The radio receiver of a hired outdoor crawler, 40 by 25 by 15 mm, needs a housing that survives rollovers and keeps out mud and splashes. It stands on a flat deck with two M3 threads, right through its 4.5 mm and open below, 24 mm apart on the vehicle's centre line. Taking their midpoint as zero, with y to the rear, the separate lid is held by M2.5 screws at x = ±10.8, y = -27 and at x = ±19, y = 22.5. The lid locates with a plug 1 mm deep, 29.8 by 48.3 mm with 2.2 mm corners, centred at y = 0.25. Leads and aerial leave through the lid. Staff open it often, and 400 are built a year.

Frequent opening means the lid's threads must last, and rollovers rule out a thin shell. The box is milled from solid 6061-T6, which also leaves no seams below the lid. Metal screens the receiver, which is acceptable because the aerial leaves through the lid.

The inside is 30 by 48.5 mm, a close fit for the lid's plug, and has 17.5 mm of depth. That holds the 15 mm receiver with the plug in place. Walls of 2 mm and a 2.5 mm floor make the outside 34 by 52.5 by 20 mm.

The lid's screws lie clear of the inner space, so no threads take room from the receiver. They enter four lugs, 6.5 mm across, that fill only the upper 8.5 mm; below them the metal is cleared away. The holes are blind. Threads cut straight into the aluminium would wear when the lid is opened often, so the four holes take M2.5 wire thread inserts of stainless steel, 3.75 mm long. Each insert sits just below the top face, and its driving tang is broken off and taken out, so that a screw can pass right through it. The 3.1 mm thread round each insert still leaves 1.4 mm of metal to the inner space.

Two countersunk M3 screws hold the box from inside, flush with the floor. They go in with thread locker, which also stops water that comes up the deck's open threads. Water that creeps in between box and deck can still rise through the floor's 3.2 mm holes, so each head must be bedded in neutral-curing silicone sealant. Grooves 0.6 mm deep run along the outside and leave 1.4 mm of wall.

If the lid lay metal on bare metal, splashes could creep in past the plug's 0.1 mm of play. A gasket of soft silicone sheet, 0.5 mm thick, therefore lies between them, cut to the shape of the box's top face with its lugs and screw holes. The plug still reaches at least 0.5 mm into the box. As the gasket lifts the lid, the lid's designer is asked for screws that reach 3 to 6 mm below the box's top face.

The part in FreeCAD (millimetres):

```python
"""Receiver box. The origin is the vehicle's: the midpoint of the deck's two threads lies at x = 0, y = -96, z = 147.5, with y to the rear and z up."""

import math

import FreeCAD as App
import Part
from FreeCAD import Vector

Z = Vector(0, 0, 1)
PITCH = {1.6: 0.35, 2: 0.4, 2.5: 0.45, 3: 0.5, 4: 0.7}
CLEAR = {1.6: 1.8, 2: 2.2, 2.5: 2.7, 3: 3.2, 4: 4.2}
SINK = {2.5: 5.6, 3: 6.72}  # ISO 10642 heads
DECK_TOP = 147.5
BOX_X, BOX_Y, BOX_TOP, BOX_WALL, BOX_SCREW_Y = 17, (-122, -69.5), 167.5, 2, (-108, -84)
LUG_D, LUG_Z, FRONT_LUG, REAR_LUG = 6.5, 159, (10.8, -123), (19, -73.5)
INSERT_D = 3.1  # the thread that takes an M2.5 wire thread insert, 3.75 mm long
FLUTE_R, FLUTE_DEEP, FLUTE_Z = 1.5, 0.6, (151.5, 156, 163.5)
BOX_LUGS = [(side * x, y) for x, y in (FRONT_LUG, REAR_LUG) for side in (1, -1)]


def drill(shape, points, way, d, depth):
    for p in points:
        shape = shape.cut(Part.makeCylinder(d / 2, depth, p, way))
    return shape


def sink(shape, points, way, d, depth):
    """A countersunk clearance hole for a screw of size d."""
    shape = drill(shape, points, way, CLEAR[d], depth)
    for p in points:
        shape = shape.cut(Part.makeCone(SINK[d] / 2, d / 2, (SINK[d] - d) / 2, p, way))
    return shape


def flute(start, end):
    """A ball-ended groove between two centres."""
    way = end - start
    reach = way.Length
    way.normalize()
    radius = FLUTE_R - 0.01
    inner = FLUTE_R - radius
    bend = radius * math.sqrt(0.5)
    low, high = -FLUTE_R, reach + FLUTE_R

    def at(r, t):
        return start + Z * r + way * t

    profile = Part.Wire([
        Part.LineSegment(at(0, low), at(inner, low)).toShape(),
        Part.Arc(at(inner, low), at(inner + bend, low + radius - bend), at(FLUTE_R, low + radius)).toShape(),
        Part.LineSegment(at(FLUTE_R, low + radius), at(FLUTE_R, high - radius)).toShape(),
        Part.Arc(at(FLUTE_R, high - radius), at(inner + bend, high - radius + bend), at(inner, high)).toShape(),
        Part.LineSegment(at(inner, high), at(0, high)).toShape(),
        Part.LineSegment(at(0, high), at(0, low)).toShape(),
    ])
    return Part.Face(profile).revolve(start, way, 360)


def box_block(z, height, inset=0):
    """A block with the plan of the box and rounded upright edges."""
    block = Part.makeBox(2 * (BOX_X - inset), BOX_Y[1] - BOX_Y[0] - 2 * inset, height, Vector(inset - BOX_X, BOX_Y[0] + inset, z))
    upright = [e for e in block.Edges if abs(e.Vertexes[0].Z - e.Vertexes[1].Z) > height / 2]
    return block.makeFillet(max(3 - inset, 2.2), upright)


def front_lug(x, y):
    lug = Part.makeCylinder(LUG_D / 2, BOX_TOP - LUG_Z, Vector(x, y, LUG_Z))
    lug.rotate(Vector(x, y, LUG_Z), Z, 90)  # the seam lies inside the box
    return lug


def rear_lugs(z):
    """A bar with round ends across the box, whose middle goes with the cavity."""
    x, y = REAR_LUG
    r = LUG_D / 2
    slot = Part.Wire([
        Part.LineSegment(Vector(-x, y - r, z), Vector(x, y - r, z)).toShape(),
        Part.Arc(Vector(x, y - r, z), Vector(x + r, y, z), Vector(x, y + r, z)).toShape(),
        Part.LineSegment(Vector(x, y + r, z), Vector(-x, y + r, z)).toShape(),
        Part.Arc(Vector(-x, y + r, z), Vector(-x - r, y, z), Vector(-x, y - r, z)).toShape(),
    ])
    return Part.Face(slot).extrude(Vector(0, 0, BOX_TOP - z))


def box_flutes():
    """Start and end of each flute in the walls of the box."""
    out, front, rear = FLUTE_R - FLUTE_DEEP, BOX_Y[0], BOX_Y[1]
    flutes = [(Vector(-10, front - out, z), Vector(10, front - out, z)) for z in FLUTE_Z[:2]]
    flutes += [(Vector(-10, rear + out, z), Vector(10, rear + out, z)) for z in FLUTE_Z]
    for side in (1, -1):
        x = side * (BOX_X + out)
        flutes += [(Vector(x, front + 7, z), Vector(x, rear - 11, z)) for z in FLUTE_Z]
    return flutes


box = box_block(DECK_TOP, BOX_TOP - DECK_TOP)
box = box.multiFuse([front_lug(x, y) for x, y in BOX_LUGS[:2]] + [rear_lugs(LUG_Z)]).removeSplitter()
box = box.cut(box_block(DECK_TOP + BOX_WALL + 0.5, BOX_TOP - DECK_TOP, BOX_WALL))
box = drill(box, [Vector(x, y, BOX_TOP) for x, y in BOX_LUGS], -Z, INSERT_D, 5.5)
box = drill(box, [Vector(x, y, BOX_TOP) for x, y in BOX_LUGS], -Z, INSERT_D - PITCH[2.5], 7)
box = sink(box, [Vector(0, y, DECK_TOP + BOX_WALL + 0.5) for y in BOX_SCREW_Y], -Z, 3, BOX_WALL + 0.5)
for start, end in box_flutes():
    box = box.cut(flute(start, end))

result = box
Part.show(result)
```
